The frame under a college's welding jig stands on four legs of 60 mm square tube, and near the floor its two narrow ends each need a tie between the legs, which makes 400 ties a year for 200 frames. The legs' axes are 350 mm apart, so the gap between their faces is 290 mm, and the tie's axis lies 112 mm above the floor. When someone pushes the jig sideways with 500 N at 800 mm height, each end of the tie sees a bending moment of about 25 N m; the shop is dry but dusty.

Only the length is fixed, at 290 mm between the legs; the section is mine to choose. I use 60 mm square tube with a 4 mm wall. It is as wide as the legs, so its sides lie flush with theirs and the welder needs no packing to line it up.

Strength is ample. With sharp corners the section modulus would be (60⁴ − 52⁴) / 360 = 15,700 mm³; the tube's corners are rounded, 8 mm outside and 4 mm inside, which leaves about 14,500 mm³, so 25 N m gives 1.7 N/mm². A thinner tube would carry that too, but it would be harder to weld without burning through.

Both ends are sawn square and there are no holes, since nothing is screwed to it. Mild steel S235 welds without preheating. The powder coat goes on after welding, when the whole frame is coated at once.

The model, in CadQuery:

```python
"""Short rail: the tie between two legs, lying along X. The origin is its middle, 112 mm above the floor."""

import cadquery as cq

TUBE = 60
TUBE_WALL = 4
LEG_X = 175

length = 2 * (LEG_X - TUBE / 2)
room = TUBE - 2 * TUBE_WALL

solid = cq.Workplane("XY").box(length, TUBE, TUBE).edges("|X").fillet(2 * TUBE_WALL)
bore = cq.Workplane("XY").box(length, room, room).edges("|X").fillet(TUBE_WALL)

result = solid.cut(bore)
```
